- Covers a delivery robot's upper compartment, whose mouth runs from z 600 to 915, and slides 296 mm down to open it.
- Datum: x 0 and y 0 in the robot's middle, front negative; z 0 on the floor; door shut.
- Flush with the body: half width 207, front at y −245 curved at 1,100, corners 80. The frame behind its side edges is at y −159.
- Roof seam: z 948, dropping to 926 between y −216 and −195.
- A second door passes behind: front at y −235, half width 188.5.
- Steel carriers: outer faces at x ±195, reached through slots 5 wide centred on x ±196.35. M3 threads at y −144.5, z 707 ± 30 and ± 80; 3 mm dowels at y −137.5, z 707 ± 60.
- Loads: 40 N from the drive, 80 N when forced by hand. Guests touch its edges.
- 3,000 a year, indoors.

The carriers lie behind narrow slots, so the door reaches them with two thin blades that are moulded on. These carry all the load, also when the door is forced by hand, which is why the material is PC-ABS, tougher than plain ABS.

Each blade is 182 high and 2.3 thick at its tip, and thickens towards the door by its draft. Its root runs on inside the corner and joins the skin near y −190. Two notches in each blade slide on to the dowels and set the door's depth and tilt; four screws only hold it.

The skin is 3 mm. Ribs 1.6 thick and 2.8 high stiffen it, and still clear the second door by about 4 mm. The door runs from z 572 to 947 and leaves 1 mm under the roof seam, whose step it follows. Its upper and lower edges are rounded for fingers, to 1.2 outside and 1 inside. Rounded on the outside alone, they would be sharp to a guest's hand: the open door's upper edge stands 51 mm above the compartment's floor, where guests reach over it. Inside, 1.2 would run into the outer rounding at the step's upper corner; 1 leaves 0.8 of the skin's 3 mm flat.

The part in build123d (millimetres):

```python
"""Upper door."""

import math
from functools import cache
from build123d import *

SIDES = (1, -1)  # right, left
RIGHT = (1, 0, 0)
BACK = (0, 1, 0)
FORE = (0, -1, 0)
CLEAR = {3: 3.4, 4: 4.5, 5: 5.5, 6: 6.6, 8: 9}  # clearance holes, ISO 273
WIDTH, DEPTH = 420, 490
CORNER, CROWN = 80, 1100  # radii in plan
WALL = 3
DRAFT = 0.6
CABINET = (WIDTH / 2 - 3, DEPTH / 2, CORNER, 0, 0)
DOOR_EDGE = -160.5
UPPER_DOOR_FOOT = 572
DOOR_ROUND = 1.2
INNER_ROUND = 1  # at 1.2 it would run into the outer rounding where the upper edge steps down
CAP_STEP = ((-216, 948), (-195, 926))  # the cap's seam drops round the front corners
POST_X = 165
POST_SEAT = 7.5
LEVEL = (9.5, 52)  # the upper door's guide lies this far outside and behind the lower door's
RAIL_H = 10
CARRIAGE_SPAN = 120
DOORS = {"lower": (0, 525, 280, 942), "upper": (1, 707, -296, 287)}
CARRIER_T = 3
CARRIER_NOSE = -154.5
FIN_TIP, FIN, FIN_SCREW_Y = -134.5, (2.3, CARRIAGE_SPAN + 62), -144.5
FIN_SCREWS = [s * h for s in SIDES for h in (30, 80)]
FIN_DOWEL, FIN_DOWELS = (3, 6), [(FIN_TIP - 3, s * CARRIAGE_SPAN / 2) for s in SIDES]  # two notches in each fin set the door's depth and tilt


def slope(degrees):
    return math.tan(math.radians(degrees))


def at_x(x):
    """Sketch plane with y and z as its axes; it faces right."""
    return Plane.YZ.offset(x)


def at_z(z):
    return Plane.XY.offset(z)


def pin(at, way, d, length, draft=0):
    """A round pin or hole from a point along a direction; it grows by its draft."""
    if draft:
        return Solid.make_cone(d / 2, d / 2 + length * slope(draft), length, Plane(at, z_dir=way))
    return Solid.make_cylinder(d / 2, length, Plane(at, z_dir=way))


@cache
def plan(shape, inset=0):
    """An outline in plan: crowned ends, round corners, straight sides."""
    half_w, half_d, corner, draft, widest = shape
    lean = Vector(math.cos(math.radians(draft)), -math.sin(math.radians(draft)))
    with BuildSketch() as outline:
        with BuildLine():
            flanks = []
            for end in SIDES:  # front, then rear
                hub, x = Vector(0, CROWN - half_d), half_w - corner
                for _ in range(5):
                    y = hub.Y - math.sqrt((CROWN - corner) ** 2 - x * x)
                    x = half_w - (end * widest - y) * slope(draft) - corner / lean.X
                centre = Vector(x, hub.Y - math.sqrt((CROWN - corner) ** 2 - x * x))
                out = (centre - hub).normalized()
                blend, middle, flank = (centre + way * (corner - inset) for way in (out, (out + lean).normalized(), lean))
                ThreePointArc((-blend.X, end * blend.Y), (0, end * (inset - half_d)), (blend.X, end * blend.Y))
                for side in SIDES:
                    ThreePointArc(*[(side * p.X, end * p.Y) for p in (blend, middle, flank)])
                flanks.append((flank.X, end * flank.Y))
            waist = [(half_w - inset / lean.X, widest)] if draft else []
            for side in SIDES:
                Polyline(*[(side * x, y) for x, y in (flanks[0], *waist, flanks[1])])
        make_face()
    return outline.sketch.face()


def upright(outline, z0, z1, draft=0):
    """An outline in plan, raised from z0 to z1."""
    with BuildPart() as body:
        with BuildSketch(at_z(z0)):
            add(outline)
        extrude(amount=z1 - z0, taper=draft)
    return body.part


def polygon(points):
    """A face from corners (u, v) or (u, v, radius)."""
    turn = sum(a[0] * b[1] - b[0] * a[1] for a, b in zip(points, [*points[1:], points[0]]))
    with BuildSketch() as face:
        Polygon(*[p[:2] for p in (points if turn > 0 else points[::-1])], align=None)
        for p in points:
            if len(p) == 3 and p[2]:
                fillet(face.vertices().sort_by_distance((*p[:2], 0))[0], p[2])
    return face.sketch


def across(points, x0=-WIDTH, x1=WIDTH):
    """A side view (y, z), drawn out along x."""
    with BuildPart() as body:
        with BuildSketch(at_x(x0)):
            add(polygon(points))
        extrude(amount=x1 - x0)
    return body.part


def lengthwise(points, y0, y1, draft=0):
    """A front view (x, z), drawn out from y0 to y1; it shrinks by its draft."""
    with BuildPart() as body:
        with BuildSketch(Plane((0, y0, 0), x_dir=RIGHT, z_dir=FORE if y1 < y0 else BACK)):
            add(polygon([(p[0], p[1] if y1 < y0 else -p[1], *p[2:]) for p in points]))
        extrude(amount=abs(y1 - y0), taper=draft)
    return body.part


def rectangle(centre, size, radius=0):
    return [(centre[0] + a * size[0] / 2, centre[1] + b * size[1] / 2, radius) for a, b in ((-1, -1), (1, -1), (1, 1), (-1, 1))]


def slab(x, y, z):
    """A box from three spans."""
    return Solid.make_box(abs(x[1] - x[0]), abs(y[1] - y[0]), abs(z[1] - z[0]), Plane((min(x), min(y), min(z))))


def level(door):
    """How far a door's guide lies outside and behind the lower door's."""
    return DOORS[door][0] * LEVEL[0], DOORS[door][0] * LEVEL[1]


def carrier_x(door):
    """The carrier's inner face, on the carriage."""
    return POST_X + POST_SEAT + RAIL_H + level(door)[0]


def fin(door, side, root):
    """The blade by which a door reaches through its slot to the carrier."""
    x = carrier_x(door) + CARRIER_T + (FIN_TIP - CARRIER_NOSE) * slope(DRAFT) + FIN[0] / 2
    grow = 2 * (FIN_TIP - root) * slope(DRAFT)
    return lengthwise(rectangle((side * x, DOORS[door][1]), (FIN[0] + grow, FIN[1] + grow)), root, FIN_TIP, DRAFT)


def fin_holes(door, side):
    """Holes for the screws, and notches that run on to the carrier's dowels."""
    x, z, r = carrier_x(door) + CARRIER_T, DOORS[door][1], FIN_DOWEL[0] / 2 + 0.1
    notches = [across([(y - r + 0.1, z + h - r, r - 0.1), (y + 0.5, z + h - r), (FIN_TIP, z + h - r - 0.6), (FIN_TIP, z + h + r + 0.6), (y + 0.5, z + h + r), (y - r + 0.1, z + h + r, r - 0.1)],
                      *sorted((side * x, side * (x + 4)))) for y, h in FIN_DOWELS]
    return notches + [pin((side * x, FIN_SCREW_Y, z + h), (side, 0, 0), CLEAR[3], 10) for h in FIN_SCREWS]


def panel_ribs(shape, end, heights, uprights=(-90, 0, 90)):
    """A lattice of low ribs behind a curved panel."""
    span = (end * 200, end * DEPTH)
    with BuildPart() as ribs:
        add([slab((-128, 128), span, (z - 0.8, z + 0.8)) for z in heights])
        add([slab((x - 0.8, x + 0.8), span, (heights[0], heights[-1])) for x in uprights])
        add(upright(plan(shape, WALL + 2.8), 0, 1000), mode=Mode.SUBTRACT)
    return ribs.part


def panel_room(shape, end, heights):
    """The hollow side of a curved panel, with its ribs."""
    return upright(plan(shape, WALL), 200, 1000) - panel_ribs(shape, end, heights)


def door_rims(body, select=Select.ALL):
    """The upper and lower edges of a door's skin."""
    return [e for e in body.edges(select) if e.bounding_box().size.Y > 1]


@cache
def make_upper_door():
    (y0, z0), (y1, z1) = CAP_STEP
    lean, nose = slope(DRAFT), -DEPTH / 2 - 1
    foot, head, shoulder = UPPER_DOOR_FOOT, z0 - 1, z1 - 1
    with BuildPart() as door:
        add(upright(plan(CABINET), foot - 5, head + 5))
        add(across([(nose, foot), (DOOR_EDGE, foot + (DOOR_EDGE - nose) * lean), (DOOR_EDGE, shoulder - (DOOR_EDGE - y1) * lean), (y1 - 0.5, shoulder), (y0 - 0.5, head - (y0 - nose) * lean), (nose, head)]), mode=Mode.INTERSECT)
        fillet(door_rims(door), DOOR_ROUND)
        add(panel_room(CABINET, -1, (foot + 4, foot + 126, foot + 248, head - 4)).cut(*[fin("upper", s, -205) for s in SIDES]), mode=Mode.SUBTRACT)
        fillet(door_rims(door, Select.NEW), INNER_ROUND)  # guests reach over the open door's upper edge
        add([fin("upper", s, DOOR_EDGE) for s in SIDES])
        add([hole for s in SIDES for hole in fin_holes("upper", s)], mode=Mode.SUBTRACT)
    return door.part


result = make_upper_door()
```
